A vacuum valve rides on a shelf slung under a robot's base plate, and three distance pieces keep the two plates 24.47 mm apart. At each, an M10 screw comes up through the 9.5 mm shelf and threads into the base plate, clamping with up to 25 kN. Shelf, valve and hoses weigh about 7 kg and overhang the three screws to one side, while the robot shakes the plate all day. The cell is dry inside; 90 pieces a year.

The screw's clamping force is far larger than anything the shelf weighs, so it sizes the ring. With 20 mm outside and an 11 mm bore, the section is 219 mm², and 25 kN presses it to 114 MPa. Aluminium 6061-T6 yields at around 240, so it doesn't creep short and let the screw go slack.

The bore clears an M10 screw by 1 mm, which lets all three screws find their threads.

Length is the one dimension that matters: if the three differ, the shelf tilts or bends as it is tightened. Each spacer is drilled and parted from bar in one chucking, so its faces are square to the bore and a whole set comes off one length stop. Plain tube, sawn by hand, would need its ends faced afterwards.

CAD program (build123d, mm):

```python
"""Shelf spacer."""

from math import acos, sin, tan
from build123d import *

CLEAR = {3: 3.4, 4: 4.5, 5: 5.5, 6: 6.6, 8: 9, 10: 11, 16: 17.5}
PLATE = 9.53
SHOULDER_Z = 1942
BRACKET_TOP = 90
BASE_Z = SHOULDER_Z + BRACKET_TOP
SHELF_Z = 1998
SPACER_D = 20


def outline(corners, plane=Plane.XY):
    """A face through corners (x, y) or (x, y, radius)."""
    edges, ends = [], []
    for before, corner, after in zip(corners[-1:] + corners[:-1], corners, corners[1:] + corners[:1]):
        p, radius = Vector(*corner[:2]), corner[2] if len(corner) > 2 else 0
        a, b = (Vector(*before[:2]) - p).normalized(), (Vector(*after[:2]) - p).normalized()
        half = acos(max(-1, min(1, a.dot(b)))) / 2
        ends.append((p + a * radius / tan(half), p + b * radius / tan(half)) if radius else (p, p))
        if radius:
            edges.append(Edge.make_three_point_arc(ends[-1][0], p + (a + b).normalized() * (radius / sin(half) - radius), ends[-1][1]))
    edges += [Edge.make_line(p[1], q[0]) for p, q in zip(ends, ends[1:] + ends[:1]) if (p[1] - q[0]).length > 1e-6]
    return plane * Face(Wire(edges))


def rectangle(x0, x1, y0, y1, radius=0):
    return [(x0, y0, radius), (x1, y0, radius), (x1, y1, radius), (x0, y1, radius)]


def turned(profile, mode=Mode.ADD, place=Location()):
    """Revolves corners (radius, z) about z."""
    revolve(place * outline(profile, Plane.XZ), Axis(place.position, Plane(place).z_dir), mode=mode)


def sleeve(d, bore, z0, z1):
    turned(rectangle(bore / 2, d / 2, z0, z1))


with BuildPart() as part:
    sleeve(SPACER_D, CLEAR[10], 0, BASE_Z - SHELF_Z - PLATE)

result = part.part
```
